Four sides of a hexagonal robot body need a wall across the middle against dust and fingers, so that is 20 a year. The two decks are 30 mm apart. Between them, on each side, stand two hexagon spacers, 5.5 mm across flats, 43 mm apart, each with a corner pointing outward. They stand 12 mm in from the decks' edge, and the wall must stay inside that edge.

The wall should need no screws of its own. It goes on before the upper deck does.

On three of the sides a 2.5 mm motor lead comes in, 25 mm above the lower deck and midway between the spacers. It sits in a rubber grommet made for a 6 mm hole in a 2 mm wall, and the lead is already in the grommet when it is fitted. Apart from a tug on that lead, the wall carries nothing.

With no load to speak of, the wall can hang on what is already there. Two eyes with 5.8 mm hexagonal holes drop over the spacers, and the upper deck shuts them in. It is 29.8 mm high, so the decks clamp the spacers and never the plastic.

I print it in PETG, standing upright, so that the eyes come out true along their whole length. The wall itself is 2 mm thick, as the grommet asks, and 56 mm long. Its outer face lies 5 mm outside the spacers' line, 7 mm inside the decks' edge.

A closed hole would mean threading the lead. Instead a 6 mm notch runs down from the top edge and ends in a half round centred 25 mm up, and the grommet slides in with its lead. All four walls are alike, and one gets no lead. Left empty, its notch would be a hole 6 mm wide and 8 mm high under the upper deck, which stops a finger but lets dust in. So a blind grommet, also for a 6 mm hole in a 2 mm wall, goes in there before the upper deck does. Over its lips, 9 mm across, a slit stays open under the deck, 0.5 mm high in the middle and 1.6 mm at the notch's edges, as it does over the other three.

The part in CadQuery (millimetres):

```python
"""Side plate."""

import math

import cadquery as cq

SERVO_H = 30
GROMMET_D = 6
GROMMET_Z = 10
SPACER_Y = 21.5
SPACER_AF = 5.5
SIDE_L, SIDE_T, SIDE_OUT, SIDE_PLAY, EYE_D = 56, 2, 5, 0.2, 10
CASE_FACE = SERVO_H / 2
thickness = SIDE_T
face = SIDE_OUT
length = SIDE_L

height, eye = SERVO_H - SIDE_PLAY, EYE_D / 2 - 0.3
flat = SPACER_AF / 2 + 0.15
corner = flat / math.cos(math.pi / 6)
hexagon = [
    (corner, 0),
    (corner / 2, flat),
    (-corner / 2, flat),
    (-corner, 0),
    (-corner / 2, -flat),
    (corner / 2, -flat),
]

wall = (
    cq.Workplane("XY")
    .box(thickness, length, height, centered=(True, True, False))
    .edges("|Z")
    .fillet(0.6)
    .translate((face - thickness / 2, 0, 0))
)
eyes = (
    cq.Workplane("XY")
    .pushPoints([(0, -SPACER_Y), (0, SPACER_Y)])
    .circle(eye)
    .extrude(height)
)
socket = cq.Workplane("XY").polyline(hexagon).close().extrude(height)
# takes a grommet, a blind one where no lead comes in
slot = (
    cq.Workplane("YZ")
    .center(0, height)
    .slot2D(2 * (height - CASE_FACE - GROMMET_Z) + GROMMET_D, GROMMET_D, 90)
    .extrude(face + 1)
)

result = (
    wall.union(eyes)
    .cut(socket.translate((0, -SPACER_Y, 0)))
    .cut(socket.translate((0, SPACER_Y, 0)))
    .cut(slot)
)
```
